- Closes a battery case for good, so that nobody can reach the lithium-ion cells. It must not feed a fire.
- Datum: the inside of the case's front wall at the rim, and the centre line. Inside, the case is 141.3 mm wide back to 68.3 mm, then 106.5 mm wide back to 80.4 mm. Its walls are 1.6 mm thick, of flame-retardant PC-ABS.
- Seven cells lie fore and aft at 19.8 mm pitch. Their round holders, 21.6 mm across and 9.2 mm long at each end, reach to 0.2 mm below the rim.
- A fixed plug, 15 × 5 mm, enters from above as the pack is pushed up. Its middle is at 74.9 mm, 18 mm to the right as seen from above with the front edge nearest.
- Up to 2 mm of height is free above the rim, as a soft pad under the case gives way.
- 20,000 a year.

The lid has to become one with the case, so it uses the same flame-retardant PC-ABS and is welded to the rim by ultrasound. No screws fit in 2 mm of height. The plate is 1.6 mm thick and follows the case's outside, with edges that slope in at 15°. The case's rim is flat. Under a flat cover nothing would gather the ultrasound, and the weld couldn't be trusted to hold. So the cover's underside has a pointed ridge, 0.5 mm high and 0.6 mm wide at the root, all round over the middle of the case's wall. Spread over the wall's 1.6 mm, the molten ridge leaves a film of about 0.1 mm, so the welded cover rises about 1.7 mm above the rim, within the 2 mm that are free.

Before welding it must sit true. Lips, 1.2 mm thick and 2 mm deep, drop inside the walls with 0.1 mm of play. While the cover still stands on its ridge, they reach 1.5 mm into the case. The cell holders leave no room for an unbroken lip along the front. Each side has one 56.5 mm lip, which starts behind the front holder and ends 0.1 mm from the step where the case narrows. At the front, two 4 mm lips drop into the hollows between neighbouring round holders. These lips stop the cover sideways, forward and back. Side lips that ended ahead of the rear holders would let it slide back by 11.6 mm; run on to the step, each passes over the shoulder of the round rear holder with more than 2 mm to spare.

The window for the plug is 15.8 × 5.8 mm at the underside and widens upward at 25° to about 17 × 7 mm. This funnel guides the plug while the pack is pushed home by hand. The piece is moulded flat and parts on its welding face.

CAD program (CadQuery, mm):

```python
"""Pack cover. Welded onto the tray, which is the brief's case; a lip at each side and two short ones at the front locate it.

It is drawn where it stands in the machine, with its front toward -y: the inside of the case's front wall at the rim lies at y = -24.13, z = 67.4, and the centre line at x = 0."""

import math
import cadquery as cq

LEAST_DRAFT = 0.6
SIDES = (-1, 1)
BAY_Z = 69
PACK_PLUG_AT = (18, 50.8)
PACK_PLUG_NOSE = (15, 5)
CELLS = 7
CELL_L = 65
CELL_PITCH = 19.8
PACK_Y = 10
SPACER_D = 21.6
SPACER_T = 8
PACK_WALL, PACK_ROOM = 1.6, [(70.4, -23.9), (70.4, 43.9), (53, 43.9), (53, 56)]  # right half; the rear corners leave room for two fingers
PACK_FLOOR_Z, PACK_TOP_Z = BAY_Z - PACK_WALL - SPACER_D - 0.2, BAY_Z - PACK_WALL
RIDGE_W, RIDGE_H = 0.6, 0.5  # the ridge that gathers the ultrasound

CELL_X = [(k - (CELLS - 1) / 2) * CELL_PITCH for k in range(CELLS)]


def pack_outline(grow):
    """The right half of the room in the pack, at the height of its cover, moved outward."""
    grow += (PACK_TOP_Z - PACK_FLOOR_Z) * math.tan(math.radians(LEAST_DRAFT))
    (x0, y0), (_, y1), (x1, _), (_, y2) = PACK_ROOM
    return [(x0 + grow, y0 - grow), (x0 + grow, y1 + grow), (x1 + grow, y1 + grow), (x1 + grow, y2 + grow)]


def drafted(grow, z, height, draft):
    """A drafted plate: the pack's outline at z, narrowing over its height."""
    (x0, y0), (_, y1), (x1, _), (_, y2) = pack_outline(grow)
    plane = cq.Workplane("XY", origin=(0, 0, z))
    wide = plane.center(0, (y0 + y1) / 2).rect(2 * x0, y1 - y0).extrude(height, taper=draft)
    narrow = plane.center(0, (y0 + y2) / 2).rect(2 * x1, y2 - y0).extrude(height, taper=draft)
    return wide.union(narrow)


(x, front), lip_rear = pack_outline(-0.7)[0], pack_outline(-0.1)[1][1]  # the side lips end 0.1 from the step where the tray narrows
lip_front = PACK_Y - CELL_L / 2 + SPACER_T + 2  # they start behind the front cell holders

cover = drafted(PACK_WALL, PACK_TOP_Z, PACK_WALL, 15)

# a pointed ridge all round, over the middle of the tray's wall; drawn as moulded, it reaches into the rim, on which it melts
ridge_angle = math.degrees(math.atan(RIDGE_W / 2 / RIDGE_H))
ridge = drafted(PACK_WALL / 2 + RIDGE_W / 2, PACK_TOP_Z, -RIDGE_H, ridge_angle).cut(
    drafted(PACK_WALL / 2, PACK_TOP_Z - RIDGE_H, RIDGE_H, ridge_angle)
)

side_lips = (
    cq.Workplane("XY", origin=(0, 0, PACK_TOP_Z))
    .pushPoints([(s * x, (lip_front + lip_rear) / 2) for s in SIDES])
    .rect(1.2, lip_rear - lip_front)
    .extrude(-2, taper=3)
)
front_lips = (
    cq.Workplane("XY", origin=(0, 0, PACK_TOP_Z))
    .pushPoints([(cell_x + CELL_PITCH / 2, front) for cell_x in CELL_X[1:-1:3]])
    .rect(4, 1.2)
    .extrude(-2, taper=3)
)

# the plug's opening widens toward the top
flare = PACK_WALL * math.tan(math.radians(25))
plug = (
    cq.Workplane("XY", origin=(*PACK_PLUG_AT, BAY_Z))
    .rect(*(size + 2 * (0.4 + flare) for size in PACK_PLUG_NOSE))
    .extrude(-PACK_WALL, taper=25)
)

result = cover.union(ridge).union(side_lips).union(front_lips).cut(plug)
```
